When a two-gel cell runs only one gel, the other slot in its upper trough must be shut from above. Datum: middle of the slot, on the trough's floor.

- The slot is 140 x 4 mm with round ends, through a 4.5 mm floor. Nothing may hang below the floor.
- Rib ends stand 3.75 mm to one side of the slot's centre line and 4.25 mm to the other. They repeat every 21 mm, from 10.5 mm either side of the middle, and are up to 2.4 mm thick. Other ribs begin 74 mm from the middle.
- About 31 mm of buffer stands over it, at 4 to 45 °C, for several hours.
- A wet, gloved hand fits and removes it without tools.

Make 1,500 a year.

Buffer 31 mm deep presses with only 0.3 kPa, so a push fit is enough and no fastener is needed. Silicone stands the buffer and recovers after each use; compression moulding forms the piece in one shot.

The rib that enters the slot is 141 x 5 mm, so a 4 mm slot squeezes it by 20%. It is only 3 mm deep, as silicone keeps its volume: squeezed to 4 mm wide, a rib as deep as the 4.5 mm floor, with a section of 21.9 mm², would grow to 21.9 / 4 = 5.5 mm deep and hang about 1 mm below the floor, which is not allowed. The 3 mm rib's 14.4 mm² reach 14.4 / 4 = 3.6 mm down. Its round ends are squeezed lengthwise too and can grow more: together they make a disc of 54.4 mm³, which in the slot's 12.6 mm² reaches 54.4 / 12.6 = 4.3 mm down and still stays inside. With a 3.5 mm rib the ends could reach 64.2 / 12.6 = 5.1 mm. A 0.8 mm chamfer starts it into the slot.

A flat head, 143 x 7 mm and 2 mm thick, laps 1.5 mm over the slot's edge all round, stops the stopper at the right depth and adds a second sealing face. Its half width of 3.5 mm just clears the nearest rib ends.

For removal a tab rises 18 mm above the head near one end, so the stopper peels out instead of being pulled all at once. It is 14 mm long and sits midway between two ribs, 63 mm from the middle.

CAD program (OpenSCAD, mm):

```openscad
// Slot stopper.

$fn = 96;

STOPPER_DEPTH = 3;  // of the rib; squeezed, its ends grow to 4.3, inside the trough's 4.5 floor
GUSSET_PITCH = 21;
SLOT_L = 140;
SLOT_W = 4;
STOPPER_LIP = 1.5;
STOPPER_T = 2;
STOPPER_GRIP = 0.5;
STOPPER_TAB = [14, 3, 20];
CHAMFER = 0.8;
eps = 0.01;

// A slot of overall length l and width w, its bottom edge chamfered by c
module slot(l, w, h, c = 0) {
    hull()
        for (x = [-1, 1] * (l - w) / 2)
            translate([x, 0, 0]) {
                translate([0, 0, c])
                    cylinder(h = h - c, d = w);
                if (c > 0)
                    cylinder(h = c, r1 = w / 2 - c, r2 = w / 2);
            }
}

// Shuts the slot of the empty station; its rib is squeezed 20% in it
union() {
    slot(SLOT_L + 2 * STOPPER_LIP, SLOT_W + 2 * STOPPER_LIP, STOPPER_T);
    translate([0, 0, -STOPPER_DEPTH])
        slot(SLOT_L + 2 * STOPPER_GRIP, SLOT_W + 2 * STOPPER_GRIP, STOPPER_DEPTH + eps, CHAMFER);
    // a tab between the last two gussets, to peel it out by
    translate([3 * GUSSET_PITCH, 0, STOPPER_TAB[2] / 2])
        cube(STOPPER_TAB, center = true);
}
```
